We need the fixed foot of a six-axis robot arm, 3,000 a year. Datum: floor and upright first axis, X forward.

- Floor: four M16 bolts on a 290 mm square.
- Reducer's fixed ring at z 190: 176 across, spigot 100 x 4, twelve M12 threads on 144 from 15°, 8 mm dowel at (72, 0).
- Its turning flange: 250 across, from z 228, screw heads down to z 218. The turret's sole is at z 250.
- Cable tube on the axis, 60 outside, 54 bore, from z 172 upward. Five cables enter it from inside the foot.
- Plug plate, 224 x 146, at x -250, centred at z 81; M6 screws at (±100, ±64) and (0, ±64).
- Bottom: a 308 mm sheet disc.
- Earth lead: its lug takes an M6 screw from below, in the deck at (-104, 34).
- Zero mark: a dimple at 225° and z 237, in line with the turret's.
- A 35 mm pin circles at radius 180, down to z 163. An M16 screw head at (-180, 0) stops it, taking 32 kN sideways.

Tilting moment reaches 4,900 N m. Coolant mist, IP54.

The tilting moment, taken over the 410 mm diagonal of the bolts, pulls one of them with 12 kN. Nothing here moves, so weight does no harm and grey iron is the cheap choice. It is sand cast on one core, milled and painted.

The foot is 343 mm square and 22 thick under the bolt heads. Four ribs lead from its corners into a cone with walls of about 12 mm. The deck is 26 thick at the reducer's screws, which go in from below. The tube is pressed into a 60 mm seat in that deck.

A box at the rear gives the cables room behind the plug plate. The stop screw's boss ends at z 161, so the pin passes 2 mm above it and meets only the screw head. A rim rises round the reducer to z 244, and an 8 mm hole drains the trough behind it. Upright outer faces have at least 1.2° of draft, and most machined faces about 3 mm of stock.

The part in FreeCAD (millimetres):

```python
"""Base."""

import math
import FreeCAD as App
import Part
from FreeCAD import Vector

STOCK = 3
DRAFT, LEAST_DRAFT = 1.5, 1.2
LEAD_IN = 0.5  # chamfer of seats, spigots and shaft ends
PITCH = {5: 0.8, 6: 1, 16: 2}
CLEARANCE = {12: 13.5, 16: 18}
COUNTERBORE = {12: 20, 16: 36}
CENTRE = [(0, 0)]


def plane(origin, x_dir, z_dir):
    return App.Placement(origin, App.Rotation(x_dir, z_dir.cross(x_dir), z_dir, "ZXY"))


def top(z, x=0, y=0):
    return plane(Vector(x, y, z), Vector(1, 0, 0), Vector(0, 0, 1))


def polar(radius, angle, centre=(0, 0)):
    return centre[0] + radius * math.cos(math.radians(angle)), centre[1] + radius * math.sin(math.radians(angle))


def radial(z, radius, angle):
    """A face on a round about the z axis, looking outward."""
    return plane(Vector(*polar(radius, angle), z), Vector(0, 0, 1), Vector(*polar(1, angle), 0))


def bolt_circle(d, count, start=0):
    return [polar(d / 2, start + 360 * k / count) for k in range(count)]


def corners(x, y):
    return [(x, y), (-x, y), (-x, -y), (x, -y)]


def oblong(x0, x1, y0, y1, r):
    """The four corner circles of a rounded rectangle."""
    return [(x1 - r, y1 - r, r), (x0 + r, y1 - r, r), (x0 + r, y0 + r, r), (x1 - r, y0 + r, r)]


def grown(circles, by):
    return [(x, y, r + by) for x, y, r in circles]


def slope(angle):
    return math.tan(math.radians(angle))


FOOT, FOOT_THICK, FLOOR_BOLTS = 343, 24, 290
BASE_SEAT, BASE_DECK, BASE_TOP = 190, 26, 244
BOX_REAR, BOX_HALF, BOX_TOP = -250, 118, 160
STOP_RADIUS, STOP_FOOT = 180, 161  # the turret's stop pin meets the base's stop screw just past either end of J1, under the sweep of arm and harness
STOP_THREAD = 29
TUBE_D = 60
TUBE_BORE = 54
TUBE_SEAT = 172
J1_SPIGOT = 100
J1_CARRIER_HOLES, J1_DOWEL = bolt_circle(144, 12, 15), [(72, 0)]
PLATE_FACE = plane(Vector(BOX_REAR, 0, 81), Vector(0, 1, 0), Vector(-1, 0, 0))
PLATE_WINDOW = oblong(-92, 92, -55, 55, 12)
PLATE_SCREWS = corners(100, 64) + [(0, 64), (0, -64)]
CEILING = plane(Vector(0, 0, BASE_SEAT - BASE_DECK), Vector(1, 0, 0), Vector(0, 0, -1))
SOLE_DEPTH, SOLE_COVER, SOLE_OPENING = 7, 308, 272
SOLE_SEAT = plane(Vector(0, 0, SOLE_DEPTH), Vector(1, 0, 0), Vector(0, 0, -1))


def outline(circles, z=0):
    """The belt round circles (x, y, r) listed anticlockwise."""
    if len(circles) == 1:
        x, y, r = circles[0]
        return Part.Wire([Part.Circle(Vector(x, y, z), Vector(0, 0, 1), r).toShape()])
    pairs = list(zip(circles, circles[1:] + circles[:1]))
    normals = [math.degrees(math.atan2(b[1] - a[1], b[0] - a[0]) - math.acos((a[2] - b[2]) / math.dist(a[:2], b[:2]))) for a, b in pairs]
    edges = []
    for k, (a, b) in enumerate(pairs):
        start, end = normals[k - 1], normals[k]
        sweep = (end - start) % 360
        edges.append(Part.Arc(*(Vector(*polar(a[2], start + sweep * t, a), z) for t in (0, 0.5, 1))).toShape())
        edges.append(Part.LineSegment(Vector(*polar(a[2], end, a), z), Vector(*polar(b[2], end, b), z)).toShape())
    return Part.Wire(edges)


def lofted(levels):
    """A solid through (height, circles) levels."""
    return Part.makeLoft([outline(circles, z) for z, circles in levels], True, True)


def prism(at, circles, z0, z1):
    solid = Part.Face(outline(circles, z0)).extrude(Vector(0, 0, z1 - z0))
    solid.Placement = at
    return solid


def drafted(circles, z0, z1, edge=0, angle=DRAFT):
    """A cast block, widest at z0, with the edge at z1 rounded over."""
    block = lofted([(z0, circles), (z1, grown(circles, -abs(z1 - z0) * slope(angle)))])
    if edge:
        block = block.makeFillet(edge, [e for e in block.Edges if abs(e.CenterOfMass.z - z1) < 0.01])
    return block


def revolved(points):
    """A solid about the z axis through (r, z) or (r, z, fillet) corners."""
    places = [Vector(p[0], 0, p[1]) for p in points]
    bends = []
    for k, point in enumerate(points):
        corner = places[k]
        if len(point) == 2:
            bends.append([corner])
            continue
        radius = point[2]
        before = (places[k - 1] - corner).normalize()
        after = (places[(k + 1) % len(places)] - corner).normalize()
        half = before.getAngle(after) / 2
        reach = radius / math.tan(half)
        middle = corner + (before + after).normalize() * (radius / math.sin(half) - radius)
        bends.append([corner + before * reach, middle, corner + after * reach])
    edges = []
    for k, bend in enumerate(bends):
        edges.append(Part.LineSegment(bends[k - 1][-1], bend[0]).toShape())
        if len(bend) == 3:
            edges.append(Part.Arc(*bend).toShape())
    section = Part.Face(Part.Wire(edges))
    return section.revolve(Vector(0, 0, 0), Vector(0, 0, 1), 360)


def blended(first, second, radius):
    """Two cast bodies with a fillet where they meet."""
    both = first.fuse(second).Solids[0]
    old = Part.makeCompound(first.Edges + second.Edges)
    seam = []
    for edge in both.Edges:
        middle = edge.valueAt((edge.FirstParameter + edge.LastParameter) / 2)
        if old.distToShape(Part.Vertex(middle))[0] > 0.001:
            seam.append(edge)
    return both.makeFillet(radius, seam)


def drill_point(d):
    """Height of a carbide drill's point."""
    return d / 2 * slope(20)


def holes(at, points, wall, above=0):
    """The same hole at each point of a face; its wall is listed from the drill's point up."""
    hole = revolved(wall + [(wall[-1][0], above), (0, above)])
    solids = []
    for x, y in points:
        solid = hole.copy()
        solid.Placement = at * App.Placement(Vector(x, y, 0), App.Rotation())
        solids.append(solid)
    return solids


def drilled(at, points, d, depth, above=0):
    return holes(at, points, [(0, -depth - drill_point(d)), (d / 2, -depth)], above)


def tapped(at, points, screw, thread, sink=None, above=0):
    d, depth = screw - PITCH[screw], thread + 3 * PITCH[screw]
    wall = [(0, -depth - drill_point(d)), (d / 2, -depth), (d / 2, -thread), (screw / 2, -thread)]
    if sink:
        wall += [(screw / 2, 0), (sink / 2, 0)]
    return holes(at, points, wall, above)


def clear(at, points, screw, depth, above):
    d = CLEARANCE[screw]
    return holes(at, points, [(0, -depth - drill_point(d)), (d / 2, -depth), (d / 2, 0), (COUNTERBORE[screw] / 2, 0)], above)


def dowels(at, points, d, depth):
    r = d / 2
    return holes(at, points, [(0, -depth - 1 - drill_point(d - 0.2)), (r - 0.1, -depth - 1), (r - 0.1, -depth), (r, -depth)])


def fitted_bore(z, d, depth):
    """A bore down from z with a lead-in at its mouth."""
    r = d / 2
    return revolved([(0, z - depth), (r, z - depth), (r, z - LEAD_IN), (r + LEAD_IN, z), (0, z)])


def base_skin():
    cone = revolved([(0, 10), (166, 10), (166, FOOT_THICK - 1), (158, FOOT_THICK + 6, 12), (140, BASE_TOP, 3), (130, BASE_TOP, 3),
                     (127, BASE_SEAT - 2, 6), (100, BASE_SEAT - 2, 4), (94, BASE_SEAT + STOCK), (0, BASE_SEAT + STOCK)])
    box = drafted(oblong(BOX_REAR - 5.5, -80, -BOX_HALF - 2, BOX_HALF + 2, 12), -STOCK, BOX_TOP, 6, LEAST_DRAFT)
    skin = drafted(oblong(-FOOT / 2, FOOT / 2, -FOOT / 2, FOOT / 2, 25), -STOCK, FOOT_THICK, 3)
    skin = skin.fuse(blended(cone, box, 8))
    skin = skin.fuse(drafted([(-STOP_RADIUS, 0, 17)], BOX_TOP - 5, STOP_FOOT + STOCK))
    rib = lofted([(FOOT_THICK - 4, [(175, 0, 10), (145, 0, 10)]), (150, [(138, 0, 6), (130, 0, 6)])])
    for angle in (45, 135, 225, 315):
        skin = skin.fuse(rib.rotated(Vector(0, 0, 0), Vector(0, 0, 1), angle))
    return skin


def base_room():
    ceiling = BASE_SEAT - BASE_DECK - STOCK
    room = revolved([(0, -STOCK - 1), (SOLE_OPENING / 2, -STOCK - 1), (SOLE_OPENING / 2, 20, 5), (145, 34, 8), (135, ceiling, 12),
                     (24, ceiling, 4), (24, BASE_SEAT + 5), (0, BASE_SEAT + 5)])
    room = room.fuse(prism(PLATE_FACE, grown(PLATE_WINDOW, 13), -190, -22))
    room = room.fuse(prism(PLATE_FACE, PLATE_WINDOW, -23, 9))
    stop_depth = STOP_THREAD + 3 * PITCH[16]
    return room.cut(drafted([(-STOP_RADIUS, 0, 24)], BOX_TOP, STOP_FOOT - stop_depth - 12, 5))  # round the stop screw's thread


base = base_skin().cut(base_room())

# sole and plate seat
base = base.cut(Part.makeBox(495, 410, 6.5, Vector(-290, -205, -6.5)))
base = base.cut(Part.makeBox(6, 300, 220, Vector(BOX_REAR - 6, -150, -29)))

bores = [
    Part.makeCylinder(SOLE_COVER / 2 + 1, SOLE_DEPTH + STOCK, Vector(0, 0, -STOCK)),  # sole cover seat
    Part.makeCylinder(95, STOCK + 1, Vector(0, 0, BASE_SEAT)),  # carrier seat
    fitted_bore(BASE_SEAT, J1_SPIGOT, 5),  # carrier pilot
    Part.makeCylinder(TUBE_BORE / 2, BASE_DECK, Vector(0, 0, BASE_SEAT - 5 - BASE_DECK)),  # cable way
    fitted_bore(BASE_SEAT - 5, TUBE_D, BASE_SEAT - 5 - TUBE_SEAT),  # tube seat
    Part.makeCylinder(20, STOCK + 1, Vector(-STOP_RADIUS, 0, STOP_FOOT)),  # stop boss
]
for bore in bores:
    base = base.cut(bore)

drillings = [
    tapped(SOLE_SEAT, bolt_circle(294, 8, 22.5), 5, 9),  # sole cover threads
    clear(CEILING, J1_CARRIER_HOLES, 12, BASE_DECK + 4, 5),  # carrier screws
    tapped(CEILING, [(-104, -34)], 6, 12, 36, 5),  # earth thread
    dowels(top(BASE_SEAT), J1_DOWEL, 8, 10),  # carrier dowel
    clear(top(FOOT_THICK - 2), corners(FLOOR_BOLTS / 2, FLOOR_BOLTS / 2), 16, FOOT_THICK, 4),  # floor bolts
    tapped(top(STOP_FOOT, -STOP_RADIUS), CENTRE, 16, STOP_THREAD),  # stop screw thread
    tapped(PLATE_FACE, PLATE_SCREWS, 6, 12),  # plate threads
    drilled(radial(BASE_SEAT + 1, 145, 270), CENTRE, 8, 24),  # empties the trough round the J1 reducer
    drilled(radial(BASE_TOP - 7, 140.5, 225), CENTRE, 3, 1, 3),  # zero mark
]
for solids in drillings:
    base = base.cut(solids)

result = base.removeSplitter()
Part.show(result)
```
